Lower left leg of a folding two-wheeled robot: it carries the wheel motor. Datum: wheel axis; u points to the rear pivot, v upward from it, x outward from the robot's middle, in mm.

- Pivots at (52.4, −3.4) and (65.0, 0): knurled steel bushes, 6 across, with flanges 7.4 across seated from inboard at x 28.5, under 9 mm washers seated at x 32.1. Links run from x 33.5.
- Motor: face at x 34.8, with a spigot 16.5 across that stands 1 mm inboard of it, and three M2.5 threads on a 22 circle at 60°, 180°, 300°. Its driver board, 43 across, has a 6 mm hole in line with each thread, and screw heads reaching in to x 29.7. A lead leaves inboard at u 17.
- Wheel: rim bore radius 25.6 from x 34.6 outward.
- Body plate at x 28.5 to 30.4: switched off, its hollow edge, radius 24.7 about the axis, lands on this part.

Folded, u rises 25° rearward; tipping backward, this part must touch the ground before 40°. Squeezing puts 16 N inward on the wheel. 3,000 a year.

Cup, arm and tail in one ABS moulding replace a bracket, a motor housing and a bumper. The cup has a radius of 24.7 mm, which fits the body's hollow edge and runs 1 mm inside the rim. Its wall is 1.6 mm and its floor 1.9 mm. Three bosses stand up to the motor's face, past the driver board, and countersunk screws come through them from inboard. A 5 x 5.5 mm window lets the lead out.

The arm steps outward by 1.2 mm behind the cup and is solid, 4.1 mm thick, to bear the squeeze. Only its thick root is cored, and two grooves lighten it. The tail reaches about 78 mm from the axis and touches down at about 32° of tipping.

The weak spot is the plastic beside the knee bush. 16 N x 52.5 mm over some 20 mm³ is about 40 MPa, the limit of ABS, unless bush and washer share it. That needs a test.

The part in CadQuery (millimetres):

```python
"""Left shank. X is u, Y is v, and Z points outward from the cup's inboard face, which lies at x 27.3."""

import math
import cadquery as cq

DRAFT = 1
PRESS = 0.06
M25_CLEAR = 2.8
M25_SINK = 4.9
TYRE_R = 32
AXLE, HIP, ROCKER_PIVOT = (0, TYRE_R), (4, 92), (24, 108.5)
THIGH_L, SHANK_L, STUB_L, ROCKER_L = 52, 52.5, 13, 48.5
LINK_X = 33.5
EYE_R = 5
PLAIN_BEARING = (5, 6, 3.5, 10, 0.5)  # bore, outside, length, flange, its thickness
PIVOT_WASHER = (3.2, 9, 0.8)
PIVOT_FLOAT = 0.2
BUSH_D = 6
CUP_X, CUP_R, CUP_H, CUP_FLOOR, CUP_EDGE = 27.3, 24.7, 9.7, 1.9, 1.1
SHANK_H, SHANK_RAMP = 5.3, (28, 40)
SHANK_ARM = [(25.3, -8.6, 9), (61, -8.3, 2), (71.4, -24, 1.8), (75.2, -21.2, 1.8), (69.5, 5.2, 5), (25.3, 9, 9)]
SHANK_POCKET, SHANK_POCKET_FLOOR = [(23, -9.8, 0.4), (28, -6.4, 3), (33, -6.2, 1), (33, 6, 1), (28, 6.6, 3), (23, 10, 0.4), (25.2, 4, 5), (25.2, -4, 5)], 3.2
SHANK_GROOVE, SHANK_GROOVE_DEPTH, SHANK_GROOVES = (14, 2.2), 2, [(39, -3.2), (39, 2.6)]
CUP_BLEND_ANGLE = 42
LEAD_WINDOW, LEAD_WINDOW_R = (5, 5.5), 17
MOTOR_SCREW_R, MOTOR_SCREW_ANGLE = 11, 60
CUP_WALL = 1.6
MOTOR_BOSS_D = 5.4
BASE_X = 34.8
FRAME_X = 28.5


def polar(r, angle, about=(0, 0)):
    return (about[0] + r * math.cos(math.radians(angle)), about[1] + r * math.sin(math.radians(angle)))


def heading(a, b):
    return math.degrees(math.atan2(b[1] - a[1], b[0] - a[0]))


def elbow(a, to_a, b, to_b):
    """The joint of two links from a and b, left of the line between them."""
    span = math.dist(a, b)
    return polar(to_a, heading(a, b) + math.degrees(math.acos((to_a**2 + span**2 - to_b**2) / (2 * to_a * span))), a)


KNEE = elbow(HIP, THIGH_L, AXLE, SHANK_L)
REAR_KNEE = elbow(ROCKER_PIVOT, ROCKER_L, KNEE, STUB_L)
SHANK_ANGLE = heading(AXLE, REAR_KNEE)
SHANK_EYES = [polar(math.dist(AXLE, p), heading(AXLE, p) - SHANK_ANGLE) for p in (KNEE, REAR_KNEE)]
JOURNAL_X = LINK_X - PLAIN_BEARING[4] - PIVOT_FLOAT / 2
NOSE_X = JOURNAL_X - PIVOT_WASHER[2]
BUSH_HOLE_D = BUSH_D - PRESS


def lean(height, angle=DRAFT):
    return abs(height) * math.tan(math.radians(angle))


def oblong(w, h, r, x=0, y=0):
    return [(x + i * w / 2, y + j * h / 2, r) for i, j in ((-1, -1), (1, -1), (1, 1), (-1, 1))]


def around(r, start, end, count=3):
    """The corners that make an outline follow a circle about the origin from one angle to another."""
    step = (end - start) / count
    return [(*polar(r / math.cos(math.radians(step / 2)), start + step * (k + 0.5)), r) for k in range(count)]


def outline(corners, z=0, inset=0):
    """A wire at height z with rounded corners, its sides moved inward by inset."""
    count = len(corners)
    points = [cq.Vector(c[0], c[1], z) for c in corners]
    ways = [(points[(k + 1) % count] - p).normalized() for k, p in enumerate(points)]
    bends = []
    for k, point in enumerate(points):
        before, after = ways[k - 1], ways[k]
        turn = math.atan2(before.cross(after).z, before.dot(after))
        point = point + (after - before) * (inset / math.sin(turn))
        r = max(corners[k][2] - math.copysign(1, turn) * inset, 0.3)
        reach, bulge = r * math.tan(abs(turn) / 2), r / math.cos(turn / 2) - r
        bends.append((point - before * reach, point + (after - before).normalized() * bulge, point + after * reach))
    edges = []
    for (start, middle, end), following in zip(bends, bends[1:] + bends[:1]):
        edges.append(cq.Edge.makeThreePointArc(start, middle, end))
        if (following[0] - end).Length > 1e-5:
            edges.append(cq.Edge.makeLine(end, following[0]))
    return cq.Wire.assembleEdges(edges)


def drafted(corners, z0, z1):
    """The sections of a wall that leans inward from z0 to z1."""
    return [outline(corners, z0), outline(corners, z1, lean(z1 - z0))]


def post(d, z0, z1, at=(0, 0), angle=DRAFT):
    """A round boss or cored hole, d across at z1 and wider toward z0."""
    return cq.Solid.makeCone(
        d / 2 + lean(z1 - z0, angle), d / 2, abs(z1 - z0),
        cq.Vector(*at, z0), cq.Vector(0, 0, math.copysign(1, z1 - z0)))


SHANK_OUTLINE = around(CUP_R, CUP_BLEND_ANGLE, 360 - CUP_BLEND_ANGLE, 4) + [
    ((CUP_R - abs(v) * math.sin(math.radians(CUP_BLEND_ANGLE))) / math.cos(math.radians(CUP_BLEND_ANGLE)), v, r) if k in (0, len(SHANK_ARM) - 1) else (u, v, r)
    for k, (u, v, r) in enumerate(SHANK_ARM)]
MOTOR_SCREWS = [polar(MOTOR_SCREW_R, MOTOR_SCREW_ANGLE + 120 * k) for k in range(3)]

step, inner = FRAME_X - CUP_X, CUP_R - CUP_WALL
shank = cq.Workplane(obj=cq.Solid.makeLoft(
    [outline(SHANK_OUTLINE, 0, CUP_EDGE), outline(SHANK_OUTLINE, 0.7, CUP_EDGE / 3), *drafted(SHANK_OUTLINE, CUP_FLOOR, SHANK_H)], True))
ramp = (
    cq.Workplane("XZ")
    .polyline([(SHANK_RAMP[0], 0), (90, 0), (90, step), (SHANK_RAMP[1], step)])
    .close()
    .extrude(40, both=True)
)
shank = (
    shank.cut(ramp)
    .union(cq.Workplane(obj=post(2 * (CUP_R - lean(CUP_H - CUP_FLOOR)), SHANK_H, CUP_H)))
    .cut(cq.Workplane(obj=post(2 * inner, CUP_H, CUP_FLOOR)))
)
# the arm is solid, to bear a hand's grip across the wheels; only its thick root is cored
shank = shank.cut(cq.Workplane(obj=cq.Solid.makeLoft(drafted(SHANK_POCKET, SHANK_H, SHANK_POCKET_FLOOR), True)))
for at in SHANK_GROOVES:
    groove = drafted(oblong(*SHANK_GROOVE, 1, *at), SHANK_H, SHANK_H - SHANK_GROOVE_DEPTH)
    shank = shank.cut(cq.Workplane(obj=cq.Solid.makeLoft(groove, True)))
for at in MOTOR_SCREWS:
    shank = shank.union(cq.Workplane(obj=post(MOTOR_BOSS_D, CUP_FLOOR, BASE_X - CUP_X, at, 0.6)))
shank = (
    shank.copyWorkplane(cq.Workplane(cq.Plane((0, 0, 0), (1, 0, 0), (0, 0, -1))))
    .pushPoints([(x, -y) for x, y in MOTOR_SCREWS])
    .cskHole(M25_CLEAR, M25_SINK, 90, CUP_FLOOR)
)
for at in MOTOR_SCREWS:
    shank = shank.cut(cq.Workplane(obj=post(M25_CLEAR, BASE_X - CUP_X, CUP_FLOOR, at, 0.6)))
window = cq.Workplane().center(LEAD_WINDOW_R, 0).rect(*LEAD_WINDOW).extrude(CUP_FLOOR).edges("|Z").fillet(0.5)
shank = (
    shank.cut(window)
    .copyWorkplane(cq.Workplane("XY", origin=(0, 0, SHANK_H)))
    .pushPoints(SHANK_EYES)
    .cboreHole(BUSH_HOLE_D, PIVOT_WASHER[1] + 0.3, CUP_X + SHANK_H - NOSE_X)
)
recess = (
    cq.Workplane("XY", origin=(0, 0, SHANK_H))
    .center(SHANK_EYES[0][0], SHANK_EYES[0][1] - EYE_R)
    .rect(5, 3)
    .extrude(NOSE_X - CUP_X - SHANK_H)
)
shank = shank.cut(recess)  # the knee's recess opens to the edge

result = shank
```
